- The sunny face of a folding solar panel. Solar cells are bonded to it, and behind it lie a 5 mm foam core and a back face.
- Datum: the first hinge's axis, y = 0, at the middle of the panel's width. The second hinge is at y = 336.
- The next parts of the wing begin at both axes; keep 1 mm clear of each.
- The hinges reach 54 mm to either side of the middle and 20 mm in from their axes. From there a tongue on each, 38 mm wide, runs on to 55 mm between the two faces and is bonded to both.
- Launch fittings of 17 mm pass at x = ±168, y = 166.
- The cells' leads come through at x = 0, y = 78, in a 6 mm channel.
- Cells cover x from -312 to 312.
- 10 g while folded; sun and shadow every 95 minutes.
- 100 a year.

In a sandwich the faces carry the bending, so they can be very thin. Two 0.5 mm faces 5.5 mm apart are about 90 times as stiff as the same aluminium in one 1 mm sheet: 0.5 × 5.5² / 2 against 1³ / 12.

The skin is laser cut from 5052 sheet, which gives the outline and all holes in one pass. It is 626 × 334 mm, a millimetre wider than the cells on each side and 1 mm short of both hinge axes.

A notch at the middle of each long edge, 160 mm wide and reaching 20.2 mm in from the axis, clears the hinge and its spring with 26 mm to spare on either side. Inward it leaves 0.2 mm of play at each hinge: the skin measures 295.6 mm from notch to notch, and the room between the two hinges is 296 mm. Notches of 20 mm would fill that room exactly, and a skin cut 0.1 mm too long wouldn't lie flat. The notches' corners have 2 mm radii so that cracks don't start there. Two 17.2 mm holes take the launch fittings, and a 6 mm hole brings out the leads.

The part in OpenSCAD (millimetres):

```openscad
// Inner skin.

$fn = 96;

SKIN = 0.5;
TIE_X = 168;
TIE_Z = 267;
AXIS_Z = 420;
YOKE_L = 312;
PANEL_L = 336;
CHORD = 626;
PANEL_GAP = 1;
NOTCH = 160;
HINGE_BACK = 20;
NOTCH_PLAY = 0.2;  // between the skin and each hinge's body
HINGE_OFFSET = 7;
CHANNEL = 6;
FEED_Y = 78;
EYELET_D = 17.2;
EYELET_Y = TIE_Z - (AXIS_Z - HINGE_OFFSET - YOKE_L);
eps = 0.01;

module window(x0, x1, y0, y1, radius) {
    translate([x0 + radius, y0 + radius])
        offset(r = radius)
            square([x1 - x0 - 2 * radius, y1 - y0 - 2 * radius]);
}

// y runs outward from the panel's first hinge.
module panel_plan() {
    difference() {
        window(-CHORD / 2, CHORD / 2, PANEL_GAP, PANEL_L - PANEL_GAP, 1);
        for (y = [0, PANEL_L])
            window(-NOTCH / 2, NOTCH / 2, y - HINGE_BACK - NOTCH_PLAY, y + HINGE_BACK + NOTCH_PLAY, 2);
        for (s = [-1, 1])
            translate([s * TIE_X, EYELET_Y])
                circle(d = EYELET_D);
    }
}

difference() {
    linear_extrude(SKIN)
        panel_plan();
    translate([0, FEED_Y, -eps])
        cylinder(d = CHANNEL, h = SKIN + 2 * eps);
}
```
